This is the open vessel of a laboratory crucible, holding 30 ml or 90 g of powder with 10 mm of wall to spare, fired at up to 1000 °C and lifted hot into room air. Taking the furnace shelf as datum, its rim may be up to 60 mm high and carries a loose 9 g lid with a flat seat 40 mm across, inside a skirt of 42 mm bore that hangs 5 mm below the seat; the empty pair must not tip on a 15° slope, and the vessel must also sit in wire triangles with inscribed circles of 32 to 36 mm. It must weigh under 35 g, show the sample from the side, add no metal, bear dilute nitric and hydrochloric acid and leave no sharp corner inside; 2,000 are needed a year.

Heat, hot lifts, purity and a visible sample together point to clear fused quartz, shaped from 40 × 2 mm tube on a glass lathe and annealed.

The 40 mm rim leaves 1 mm all round inside the skirt. The top 20 mm stays upright; below it one arc narrows the cup to 29.5 mm just above the heel, so it enters a 32 mm triangle and wedges in a 36 mm one. The 22 mm flat base tips at about 18° with the lid on.

At 53 mm high, 30 ml reaches about 37 mm, which leaves nearly 16 mm of wall. Wall and floor are 2 mm, for 28 g; 3 mm would give about 40 g. The heel is 4 mm in radius outside and 2 mm inside, so the wall stays even and powder rinses out. The rim's edges are fire polished to 0.8 mm, leaving a 0.4 mm land for the lid.

The part in OpenSCAD (millimetres):

```openscad
// Cup. Origin in the middle of the base.

$fn = 96;

CUP_D = 40;
CUP_H = 53;
WALL = 2; // wall and floor
FLAT_D = 22;
HEEL_R = 4;
FLANK_H = 33; // the flank curves out from the heel and is upright above this
RIM_R = 0.8; // fire-polished edges of the rim
FLANK_IN = (CUP_D - FLAT_D) / 2 - HEEL_R;
FLANK_R = HEEL_R + (pow(FLANK_IN, 2) + pow(FLANK_H - HEEL_R, 2)) / (2 * FLANK_IN);
FLANK_ANGLE = asin((FLANK_H - HEEL_R) / (FLANK_R - HEEL_R));
ARC_STEPS = 24;

// Points on an arc from angle a to angle b, without the first skip points
function arc(centre, r, a, b, skip = 0) = [
    for (i = [skip:ARC_STEPS])
        let (t = a + (b - a) * i / ARC_STEPS)
            centre + r * [cos(t), sin(t)]
];

// Base, heel and flank, from the axis up to where the wall is upright
function side(inset) = concat(
    [[0, inset]],
    arc([FLAT_D / 2, HEEL_R], HEEL_R - inset, -90, -FLANK_ANGLE),
    arc([CUP_D / 2 - FLANK_R, FLANK_H], FLANK_R - inset, -FLANK_ANGLE, 0, skip = 1)
);

function reversed(points) = [for (i = [len(points) - 1:-1:0]) points[i]];

// The outside, over the rim, then the room one wall inside it
rotate_extrude()
    polygon(concat(
        side(0),
        arc([CUP_D / 2 - RIM_R, CUP_H - RIM_R], RIM_R, 0, 90),
        arc([CUP_D / 2 - WALL + RIM_R, CUP_H - RIM_R], RIM_R, 90, 180),
        reversed(side(WALL))
    ));
```
